The front legs of a walking toy hang on cranks at the two ends of one axle, which also carries the drive. Distances are from the toy's middle, left positive.

- Bearings: 3.65 mm holes, from 19.5 to 23.0 mm on each side.
- Cranks: 3.44 mm bores, from 23.2 to 37.6 mm. From 31 mm outward the bore is a D, its flat 1.25 mm from the axis. The cranks must stand 180° apart.
- Outside each crank: a 0.8 mm washer, then a 0.4 mm E-clip for a 2.8 mm groove.
- Drive hub: acetal, pushed on from the left. Its bore is 3.44 mm from -0.6 to 4.4 mm, for a knurl, and wide enough from there to its right end to pass a 3.6 mm knurl. That end must stop at -9.4 mm. A 7 mm spring presses on the same plane with up to 6.3 N.
- Torque 37 mN·m at 81 rpm.
- Bending when a child wrenches a paw: 3.7 N·m outside a bearing, mostly gone by 31 mm.
- 200,000 a year.

Bending sets the steel. 3.7 N·m on a 3.5 mm round is 880 MPa, so mild steel wire would stay bent. I use boron bolt steel, hardened after forming.

It is headed from wire, which is quick at this number and wastes little. The stop for hub and spring is a flange upset on the wire, 7.2 mm across and 1.2 mm thick. That takes 5.1 mm of wire, about 1.5 diameters, which one blow can gather.

The flats for the cranks lie on opposite sides, so the legs cannot be fitted in step. They begin at 31 mm, where the bending has fallen off, and leave the full round section beside the bearings. Their inner ends also stop the cranks.

A straight knurl from -0.6 to 4.4 mm drives the hub. On plain wire the hub would hold by 0.06 mm of squeeze alone, and moulding tolerance and creep of the acetal can take most of that, so it might slip before 37 mN·m. The knurl is rolled to 3.6 mm over its crests before hardening; they are 0.16 mm over the hub's bore, and bite into it.

The clip grooves start 38.4 mm out, and 0.8 mm of axle remains beyond each. The whole axle is 79.4 mm long.

CAD program (CadQuery, mm):

```python
"""Crank axle."""

import math
import cadquery as cq

LEAD = 0.3
FLOAT = 0.2
AXLE = 3.5
AXLE_FLAT = 1.25
KNURL = (AXLE + 0.1, -0.6, 4.4)  # for the drive hub: diameter over its crests, from, to
GROOVE_D = 2.8
GROOVE_W = 0.5
AXLE_END = 1.3
WASHER = (3.7, 11, 0.8)
WALK_X = -1.9
SHORT_HUB = 1.5
CLUTCH_SPRING = dict(wire=0.6, outer=7, active_coils=3, free_length=9.3, fitted_length=6)  # 5.4 N, and 6.3 N over the crests: the legs slip at 37 mN m
CLUTCH_X = WALK_X - SHORT_HUB - CLUTCH_SPRING["fitted_length"]  # the shaft's flange, on which the spring stops
LEG_X = 31
LEG_WIDE = 12.8
LEG_OUT = LEG_X + LEG_WIDE / 2
CRANK_X = (23.2, LEG_OUT + FLOAT)
CRANK_FLAT = 31

CRANK_CLIP = CRANK_X[1] + WASHER[2]  # where the grooves begin
FLANGE = (CLUTCH_SPRING["outer"] + 0.2, CLUTCH_X - 1.2, CLUTCH_X)  # upset on the wire; diameter, from, to

# Its Z is the distance from the toy's middle, left positive.
axle = (
    cq.Workplane("XY")
    .circle(AXLE / 2)
    .extrude(CRANK_CLIP + AXLE_END, both=True)
    .faces("<Z or >Z")
    .edges()
    .chamfer(LEAD)
)

flange = cq.Workplane("XY").workplane(offset=FLANGE[1]).circle(FLANGE[0] / 2).extrude(FLANGE[2] - FLANGE[1])
axle = axle.union(flange)

for start in (-CRANK_CLIP - GROOVE_W, CRANK_CLIP):
    groove = cq.Workplane("XY").workplane(offset=start).circle(AXLE).circle(GROOVE_D / 2).extrude(GROOVE_W)
    axle = axle.cut(groove)

# the knurl's 22 ridges, with their feet in the wire
ridges = [(KNURL[0] / 2 - k % 2 * 0.1, math.pi * k / 22) for k in range(44)]
knurl = (
    cq.Workplane("XY")
    .workplane(offset=KNURL[1])
    .polyline([(r * math.cos(a), r * math.sin(a)) for r, a in ridges])
    .close()
    .extrude(KNURL[2] - KNURL[1])
)
axle = axle.union(knurl)

for side in (1, -1):  # opposite flats set the cranks 180 degrees apart, and their ends stop them
    flat = (
        cq.Workplane("XY")
        .box(4 * AXLE, AXLE - AXLE_FLAT, 50 - CRANK_FLAT)
        .translate((0, -side * (AXLE + AXLE_FLAT) / 2, side * (50 + CRANK_FLAT) / 2))
    )
    axle = axle.cut(flat)

result = axle
```
